Behind a robot's lidded top stands a metal mast with cables and a speaker. It needs a cover, 200 a year, that comes off from the rear. Datum: the flat wall in front of the mast, the top of the tray it stands on, and the centreline.

The mast is 228 wide and reaches 60 behind the wall, 72 at its very top; its upper 9 mm are only 210 wide. Round its foot the tray has a curb 15 high, 235 wide and 76 deep, with 15 mm rear corners. The tray's own edge is 83 behind the wall, and its top is rounded by 7 there. The wall is 208 high, and its top edge falls away from the mast in a 12 mm round. A neck sits above; its underside is 208 up, and its outline 245 × 81 with 20 mm corners, which the cover should continue. Four M5 standoffs stand on the mast's web, 3 behind the wall, at ±85, 35 and 135 up; their length follows your wall. The speaker, 50 across, sits on the centreline 60 up and has to be heard. Wiped daily, no load.

With no load to carry and 200 a year, a vacuum-formed ABS cover with a 3 mm wall is the cheap answer. I use a hollow tool, so the outer face is the true one and meets the neck's sides and back cleanly.

A U-shaped cover open at both ends is awkward to form. The tool therefore makes a closed pan longer than needed, and trimming takes both ends off. The pan has about twice the area of its opening, so it takes 6 mm sheet to end near 3; 3 mm sheet would end near 1.5. In a hollow tool the sheet stays thickest at the open edge, so measure the first cover's sides all along the curb: there is room for 5 at the front, and for 3.9 at most beside its rear corners.

What remains is 207 high, half a millimetre short of tray and neck. At the back, over the tray's rounded edge, the gap opens to about 2.7.

It is 245 wide and reaches 81 back, with 20 mm rear edges like the neck's. One degree of draft frees it from the tool and leaves a step of about 1.1 a side under the neck's rear corners. At the neck's front corners the cover misses the outline: its square edges stand out by up to 8, and alone would leave an opening of about 17 × 9 into the column on each side. So a 6 mm ABS plate, 12 deep and reaching in to 106.5 from the centreline, is bonded flush into each upper front corner; it still passes the mast's top, by 1.5 a side, as the cover comes off, and leaves under 2 open over the wall's round, where 3 mm would leave 4. The edges still stand out: the mast leaves no room to round them, so only a neck with square front corners would match. Inside, its wall clears the mast by over 4 and the curb by about 1, which is why the wall can't be thicker.

Four 5.5 holes take the screws, and the standoffs behind them are 75 long. Nineteen 3 mm holes in two rings round a middle one let the speaker through. It is painted.

The model, in build123d:

```python
"""Column cover. Lies on its rim; y is the height above the column's middle."""

import math
from build123d import *

WALL = 3  # after forming
SEAM = 1
TRAY_Z = 800
LID_TOP = 1008
COLUMN_W, COLUMN_Y, COLUMN_BACK, COLUMN_R, COLUMN_DRAFT = 245, 187, 268, 20, 1
CLEAR = {3: 3.4, 4: 4.5, 5: 5.5, 6: 6.6, 8: 9}
SPEAKER_Z = 860
GRILLE_PITCH = 7
GRILLE_HOLE = 3
COLUMN_FIX_X = 85
COLUMN_FIX_ZS = (835, 935)
PLATE_X, PLATE_D, PLATE_T = 106.5, 12, 6  # corner plates: inner end from the centreline, depth, thickness
BOTH = (1, -1)
ON_TOP = (Align.CENTER, Align.CENTER, Align.MIN)


def tan(degrees):
    return math.tan(math.radians(degrees))


def ring_of(diameter, count, first=0):
    turns = [math.radians(first + 360 * k / count) for k in range(count)]
    return [(diameter / 2 * math.cos(a), diameter / 2 * math.sin(a)) for a in turns]


COLUMN_FIXES = [(side * COLUMN_FIX_X, z) for side in BOTH for z in COLUMN_FIX_ZS]
GRILLE = [(0, SPEAKER_Z)] + [(x, SPEAKER_Z + z) for k in (1, 2) for x, z in ring_of(2 * k * GRILLE_PITCH, 6 * k)]


def pan_body(length, width, depth, corner, edge, draft, inset, over=0):
    """A drafted pan: its rim lies on z = 0, its floor at z = depth."""
    grow = over * tan(draft) - inset
    with BuildPart() as body:
        with BuildSketch(Plane.XY.offset(-over)):
            RectangleRounded(length + 2 * grow, width + 2 * grow, corner + grow)
        extrude(amount=depth - inset + over, taper=draft)
        fillet(body.faces().sort_by(Axis.Z)[-1].edges(), edge - inset)
    return body.part


def column_body(inset, over=0):
    """Longer than the column, whose ends are trimmed off."""
    return pan_body(COLUMN_W, LID_TOP - TRAY_Z + 4 * COLUMN_R, COLUMN_BACK - COLUMN_Y, COLUMN_R + WALL, COLUMN_R, COLUMN_DRAFT, inset, over)


height, middle = LID_TOP - TRAY_Z - SEAM, (LID_TOP + TRAY_Z) / 2
with BuildPart() as cover:
    add(column_body(0))
    add(column_body(WALL, 1), mode=Mode.SUBTRACT)
    with Locations((0, 0, SEAM / 2)):
        Box(2 * COLUMN_W, height, COLUMN_W, align=ON_TOP, mode=Mode.INTERSECT)
    reach = (COLUMN_W - WALL) / 2  # drawn into the middle of the wall, to which the plates are bonded
    with Locations([(side * (PLATE_X + reach) / 2, height / 2, SEAM / 2) for side in BOTH]):  # plates under the neck's round front corners
        Box(reach - PLATE_X, PLATE_T, PLATE_D, align=(Align.CENTER, Align.MAX, Align.MIN))
    with BuildSketch():
        for spots, d in ((COLUMN_FIXES, CLEAR[5]), (GRILLE, GRILLE_HOLE)):
            with Locations([(x, z - middle) for x, z in spots]):
                Circle(d / 2)
    extrude(amount=COLUMN_W, mode=Mode.SUBTRACT)

result = cover.part
```
